A spherical ballast tank on a deep submersible has a manhole, through which we paint and survey it. Design the lid.

Datum: the seat face and the manhole's axis.
- Seat ring: 400 mm bore, 520 mm outside, ground flat. It holds a 7 mm O-ring at 424 mm diameter.
- Twelve tapped M12 holes on a 472 mm circle.
- Surroundings: a round well in the foam, 540 mm across, with 237 mm from the seat to the outer skin on the axis, but only about 95 mm at the lower edge, where the skin slopes in.

The sea presses the lid onto its seat with 20.1 MPa at depth and 25.1 MPa at proof. It comes off only for surveys, in dock, with a hoist. We build two boats a year, one lid each.

The sea holds this lid shut; its screws only squeeze the O-ring and keep it in place on the surface. The well has depth to spare and a hoist is at hand, so a flat disc beats a dished one: no forming, no welding.

As a plate resting at the seal's circle, 59.7 mm thick, it carries 1.24 x 20.1 x (212 / 59.7)² = 314 MPa at depth and 392 MPa at the proof. That asks for a strong steel. 42CrMo4, bought already tempered to about 690 MPa, stays under 0.6 of yield even then, and with no weld it needs no furnace afterwards.

It is flame-cut to 510 mm, warmed to 250 C first, and turned to 500 mm, since the flame leaves a hard edge that can crack. Then it is drilled and tapped, and ground on the seat side, which takes 0.3 mm off 60 mm plate. Twelve 13.5 mm holes match the ring, clear of the seal. The disc weighs about 91 kg, and the well leaves only 20 mm round it, so plain screw holes alone would give the hoist nothing to hold. Two tapped M16 holes, 24 mm deep, in its outer face, 180 mm above and below the middle, take a lifting arm that reaches out of the well. The arm needs a counterweight beyond its hook: the hook has to hang clear of the skin, at least 237 - 30 = 207 mm out from the lid's middle, and without the weight the lid would tip and jam.

At the proof the outer face is squeezed there by 229 MPa one way and 109 MPa the other, which makes up to 3 x 229 - 109 = 578 MPa at a hole's edge, still under yield. Grease keeps the sea off the threads between surveys.

The model, in build123d:

```python
"""Manhole cover."""

import math
from build123d import *

UP = (0, 0, 1)
CLEAR = {3: 3.4, 4: 4.5, 5: 5.5, 6: 6.6, 8: 9, 10: 11, 12: 13.5, 16: 17.5, 20: 22}  # ISO 273 clearance holes
GRIND = 0.3
COVER_D, COVER_T, COVER_BOLT_R, COVER_BOLTS = 500, 60, 236, 12
LIFT_TAP_R, LIFT_TAP_D, LIFT_TAP_H = 180, 16, 24  # M16, for the lifting arm


def polar(r, angle):
    return r * math.cos(math.radians(angle)), r * math.sin(math.radians(angle))


def spot(x, y, z, way=UP):
    """The place of a hole or screw, whose mouth or head looks that way."""
    return Plane((x, y, z), z_dir=way).location


def round_spots(r, count, z, start=0, way=UP):
    return [spot(*polar(r, start + 360 * k / count), z, way) for k in range(count)]


HANGING = (Align.CENTER, Align.CENTER, Align.MAX)


def bore(spots, d, depth):
    with Locations(*spots):
        Cylinder(d / 2, depth, align=HANGING, mode=Mode.SUBTRACT)


def annulus(d, bore_d=0):
    with BuildSketch() as section:
        Circle(d / 2)
        if bore_d:
            Circle(bore_d / 2, mode=Mode.SUBTRACT)
    return section.sketch


COVER_SPOTS = round_spots(COVER_BOLT_R, COVER_BOLTS, 0, 180 / COVER_BOLTS)

with BuildPart() as part:
    extrude(annulus(COVER_D), COVER_T - GRIND)
    bore([Pos(0, 0, COVER_T) * s for s in COVER_SPOTS], CLEAR[12], COVER_T)
    bore(round_spots(LIFT_TAP_R, 2, COVER_T - GRIND), LIFT_TAP_D, LIFT_TAP_H)  # x stands upright on the boat

result = part.part
```
